Needed: the part that hangs a wheel's gearmotor under the deck of a small robot car. One design must fit all four corners. Datum: the output shaft's axis, at the gearbox's face.
- Gearbox: 37 mm round, its middle 7 mm above the shaft. Six M3 threads on a 31 mm circle about that middle, the first level with it. A boss, 12 mm across and 6 long, surrounds the shaft.
- Deck underside: 31.2 mm above the shaft. M3 x 6 screws come down through 2.28 mm sheet, 15 mm each side of the shaft, 13 and 37 mm inboard of the face.
- Room: 17 mm below the shaft, 7 mm outboard of the face.
- Load at the wheel, 32 mm outboard: 29 N up, with 12 N sideways at the floor, 37.5 mm below the shaft. A hard knock may bend the part but must not crack it.
- Indoors; 6,000 a year.

An L of sheet joins the gearbox's face to the deck. At 6,000 a year it is worth a progressive die. I choose DC01 steel, painted black, because it bends in a knock where a harder sheet might crack.

At 43 mm wide and 1.9 thick, the bend carries 29 × 32 + 12 × 68 = 1,740 N mm, or 67 MPa, well under yield. The inside bend radius equals the thickness.

The upright leg ends in a half round about the gearbox's middle, 14.5 mm below the shaft. Its boss slot is 12.3 mm wide and symmetrical about that middle, so the boss fits above or below it. Six 3.4 mm holes take the face screws.

The top leg runs 44 mm back over the motor. Sheet of 1.9 mm holds under four turns of M3, so each tapped hole has a collar drawn 1.3 mm down, which gives 3.2 mm of thread. The collars still clear the gearbox by about 6 mm.

The model, in CadQuery:

```python
"""Motor bracket. The origin is on the output shaft's axis, at the gearbox's face; y points up and z outboard along the shaft."""

import math
import cadquery as cq

SIDES = (-1, 1)  # left, right
CLEAR = {2.5: 2.8, 3: 3.4, 4: 4.5, 6: 6.6}  # clearance holes
WHEEL_R = 37.5
SHEET = 2.28  # decks and carrier plates
LOWER_TOP = 71
LOWER_UNDER = LOWER_TOP - SHEET
MOTOR_FACE_Y = 61
OFFSET = 7
FACE_PCD = 31
FACE_HOLES = [(FACE_PCD / 2 * math.cos(math.radians(a)), OFFSET + FACE_PCD / 2 * math.sin(math.radians(a))) for a in range(0, 360, 60)]
BRACKET_T, BRACKET_W, BRACKET_BEND, BRACKET_REACH, BOSS_SLOT = 1.9, 43, 1.9, 44, 12.3  # the slot takes the boss below or above the gearbox's middle
BRACKET_TOP = LOWER_UNDER - WHEEL_R
BRACKET_DX = 15
BRACKET_YS = (24, 48)
BRACKET_CORNER = 3
COLLAR_H = 1.3  # drawn round each tapped hole

heel = BRACKET_TOP - BRACKET_T - BRACKET_BEND
face = (
    cq.Workplane("XY")
    .pushPoints([(0, OFFSET)])
    .circle(BRACKET_W / 2)
    .extrude(BRACKET_T)
    .pushPoints([(0, (OFFSET + heel) / 2)])
    .rect(BRACKET_W, heel - OFFSET)
    .extrude(BRACKET_T)
    .pushPoints([(0, OFFSET)])
    .slot2D(2 * OFFSET + BOSS_SLOT, BOSS_SLOT, 90)
    .cutBlind(BRACKET_T)
    .pushPoints(FACE_HOLES)
    .circle(CLEAR[3] / 2)
    .cutBlind(BRACKET_T)
)
flange = (
    cq.Workplane("YZ")
    .moveTo(heel - 1, 0)
    .lineTo(heel, 0)
    .tangentArcPoint((BRACKET_TOP - BRACKET_T, -BRACKET_BEND), relative=False)
    .lineTo(BRACKET_TOP - BRACKET_T, -BRACKET_REACH)
    .lineTo(BRACKET_TOP, -BRACKET_REACH)
    .lineTo(BRACKET_TOP, -BRACKET_BEND)
    .tangentArcPoint((heel, BRACKET_T), relative=False)
    .lineTo(heel - 1, BRACKET_T)
    .close()
    .extrude(BRACKET_W / 2, both=True)
    .edges("|Y and <Z")
    .fillet(BRACKET_CORNER)
)

taps = [(s * BRACKET_DX, y - MOTOR_FACE_Y) for s in SIDES for y in BRACKET_YS]
top = cq.Workplane("XZ", origin=(0, BRACKET_TOP, 0))
collars = top.pushPoints(taps).circle((3 + BRACKET_T) / 2).extrude(BRACKET_T + COLLAR_H)
holes = top.pushPoints(taps).circle(1.5).extrude(BRACKET_T + COLLAR_H)  # M3

result = face.union(flange).union(collars).cut(holes)
```
